- Joins a transfer robot's horizontal feed axis to its vertical lift. Datum: feed bar's centre; x sideways, z up.
- Behind: four guide blocks, 48 mm wide, at x ±130, z −55 and 120, M6 on 35 x 35. Lift bracket: four M8 at x ±13, z −87 and −43.
- In front: four guide blocks, 42 mm wide, at x ±60, z ±38, M5 on 32 x 32, each oiled through its centre. Two beams at z ±83, each on M8 at x ±95 and 8 mm dowels at x ±130.
- Drive, axis 27.5 mm behind the rear face: pinion 108 across, 20 high, at z 0; reducer 80 across above; motor flange 130 square from z 111. Its shelf: M8 at x ±56 and 6 mm dowels at x ±66, all at z 20.5.
- Rack oiler: M12 at x 92, z 0.
- Covers: M5 at x ±76, z 127, and x ±47, z −120.
- Loads: 870 N; 182 N m when the bar is run out; 12 kN sideways on one beam in a runaway.
- 150 a year.

Both axes bolt to one plate, so their squareness depends on one piece. It is S235, laser-cut from 20 mm plate and ground to 19.5 mm. A thin plate keeps the load near the lift's rails.

Seats 2 mm deep are milled on both faces and leave 15.5 mm where they cross. The right-hand lift blocks bear on a shoulder; the left-hand ones have 0.5 mm of play and follow their rail. Screw heads are sunk from the opposite face.

The drive passes through a stepped opening: 100 x 26 mm for the pinion, 64 mm wide for the reducer, and 136 mm for the motor from z 105 up. A tongue, thinned to 9.5 mm, reaches down to z −128 for the lower cover.

Each beam has two 8 mm dowels besides its screws. In a runaway they shear at 12,000 / (2 x 50) = 120 MPa. Their holes are reamed together with the beams'.

The part in build123d (millimetres):

```python
"""Lift slide, drawn lying on its rear face: y is the brief's z, and z runs forward from the rear face."""

from functools import cache
from build123d import *

CLEAR = {3: 3.4, 4: 4.5, 5: 5.5, 6: 6.6, 8: 9, 10: 11, 12: 13.5, 20: 20.5}
SINK = {5: (10, 6), 6: (11, 7), 8: (15, 9)}  # counterbores for ISO 4762 heads: across, deep
SHEET = 1.5  # covers
DOWEL_HOLE = 5.98
SHEAR_PIN_HOLES = (7.98, 8.02)


def four(x, y, about=(0, 0)):
    return [(about[0] + i * x, about[1] + j * y) for i in (-1, 1) for j in (-1, 1)]


def grid(xs, ys):
    return [(x, y) for x in xs for y in ys]


def both(size):
    return (-size, size)


COL_FRONT = -197
RAIL_SEAT = 4
LIFT_RAIL_X = 130
LIFT_BLOCK = (48, 40, 84)
LIFT_BLOCK_HOLES = 35
LIFT_BLOCKS = grid(both(LIFT_RAIL_X), (-55, 120))
BRACKET_Z = (-100, -30)
BRACKET_SCREWS = four(13, 22)
BEAM_TOP = 105
COVER_T = 2
BLOCK_SEAT = 2  # the guide blocks lie against shoulders of the slide
SLIDE_BACK = COL_FRONT + RAIL_SEAT - LIFT_BLOCK[1] + BLOCK_SEAT
SLIDE_T, SLIDE_X, SLIDE_Z, LIFT_SINK, FEED_SINK = 19.5, 158, (-100, 172), 8.5, 7.5  # 20 mm plate, ground on both faces
PINION_WINDOW, REDUCER_NOTCH, MOTOR_NOTCH = (50, 13), 32, (68, 105)
TONGUE_X, TONGUE_Z = 60, -128
TUBE, TUBE_SCREWS_X, TUBE_PINS_X = (80, 40, 5), both(95), both(130)  # channel, open toward the bar: deep, high, wall
TUBE_Z = BEAM_TOP - COVER_T - TUBE[1] / 2
HOOD_SCREWS_X, HOOD_SCREW_Z = both(76), 127
APRON_FRONT = -242
APRON_SCREWS_X, APRON_SCREW_Z = both(47), -120
FEED_BLOCK = (42, 28, 69)
FEED_BLOCK_HOLES = 32
FEED_RAIL_Z = 38
FEED_BLOCKS = four(60, FEED_RAIL_Z)
SHELF_Z = 13
SHELF_T = 15
SHELF_SCREWS_X = both(56)
SHELF_PINS_X = both(66)
OILER_X = 92
OILER_THREAD = 12
HANGING = (Align.CENTER, Align.CENTER, Align.MAX)
CUT = Mode.SUBTRACT


def up(x=0, y=0, z=0, turn=0):
    return Location((x, y, z), (0, 0, turn))


def down(x=0, y=0, z=0):
    return Location((x, y, z), (180, 0, 0))


def block(xs, ys, zs, mode=Mode.ADD):
    with Locations((sum(xs) / 2, sum(ys) / 2, sum(zs) / 2)):
        Box(abs(xs[1] - xs[0]), abs(ys[1] - ys[0]), abs(zs[1] - zs[0]), mode=mode)


def holes(face, spots, across, deep):
    with Locations(*[face * Pos(*spot) for spot in spots]):
        Cylinder(across / 2, deep, align=HANGING, mode=CUT)


def sunk(face, spots, size, through):
    holes(face, spots, CLEAR[size], through)
    holes(face, spots, *SINK[size])


LIFT_BLOCK_SCREWS = [spot for at in LIFT_BLOCKS for spot in four(LIFT_BLOCK_HOLES / 2, LIFT_BLOCK_HOLES / 2, at)]
FEED_BLOCK_SCREWS = [spot for at in FEED_BLOCKS for spot in four(FEED_BLOCK_HOLES / 2, FEED_BLOCK_HOLES / 2, at)]
NUT_BRACKET_SCREWS = [(x, z + sum(BRACKET_Z) / 2) for x, z in BRACKET_SCREWS]
TONGUE_T = SLIDE_BACK - APRON_FRONT - SHEET


def slide_outline():
    (window, sill), (wide, step) = PINION_WINDOW, MOTOR_NOTCH
    half = [(TONGUE_X, TONGUE_Z), (TONGUE_X, SLIDE_Z[0]), (SLIDE_X, SLIDE_Z[0]), (SLIDE_X, SLIDE_Z[1]), (wide, SLIDE_Z[1]), (wide, step),
            (REDUCER_NOTCH, step), (REDUCER_NOTCH, sill), (window, sill), (window, -sill)]
    with BuildSketch(mode=Mode.PRIVATE) as outline:
        Polygon(*half, *[(-x, z) for x, z in reversed(half)], align=None)
        fillet(outline.vertices(), 4)
    return outline.sketch


LIFT_SHOULDERS = (LIFT_BLOCK[0] / 2 - LIFT_RAIL_X + 0.5, LIFT_RAIL_X - LIFT_BLOCK[0] / 2)  # the right blocks bear on theirs; the left ones follow their rail
FEED_GROOVE = (FEED_RAIL_Z - FEED_BLOCK[0] / 2, FEED_RAIL_Z + FEED_BLOCK[0] / 2 + 0.5)  # both rows bear on the inner shoulder


@cache
def make_lift_slide():
    face, shelf = up(z=SLIDE_T), [SHELF_Z + SHELF_T / 2]
    with BuildPart() as slide:
        extrude(slide_outline(), SLIDE_T)
        block(both(SLIDE_X), (TONGUE_Z, SLIDE_Z[0]), (TONGUE_T, SLIDE_T), CUT)
        for side, shoulder in zip(both(1), LIFT_SHOULDERS):
            block((shoulder, side * SLIDE_X), SLIDE_Z, (0, BLOCK_SEAT), CUT)
            block(both(SLIDE_X), [side * z for z in FEED_GROOVE], (SLIDE_T - BLOCK_SEAT, SLIDE_T), CUT)
        holes(face, LIFT_BLOCK_SCREWS, CLEAR[6], SLIDE_T)
        holes(face, LIFT_BLOCK_SCREWS, SINK[6][0], LIFT_SINK)
        sunk(face, NUT_BRACKET_SCREWS, 8, SLIDE_T)
        holes(down(), FEED_BLOCK_SCREWS, CLEAR[5], SLIDE_T)
        holes(down(), FEED_BLOCK_SCREWS, SINK[5][0], FEED_SINK)
        holes(face, grid(TUBE_SCREWS_X, both(TUBE_Z)) + grid(SHELF_SCREWS_X, shelf), 8, SLIDE_T)
        holes(face, grid(TUBE_PINS_X, both(TUBE_Z)), SHEAR_PIN_HOLES[0], SLIDE_T)
        holes(face, grid(SHELF_PINS_X, shelf), DOWEL_HOLE, SLIDE_T)
        holes(face, grid(HOOD_SCREWS_X, [HOOD_SCREW_Z]) + grid(APRON_SCREWS_X, [APRON_SCREW_Z]), 5, SLIDE_T)
        holes(face, FEED_BLOCKS, 5, SLIDE_T)  # oil ways to the blocks' top ports
        holes(face, [(OILER_X, 0)], OILER_THREAD, SLIDE_T)
    return slide.part


result = make_lift_slide()
```
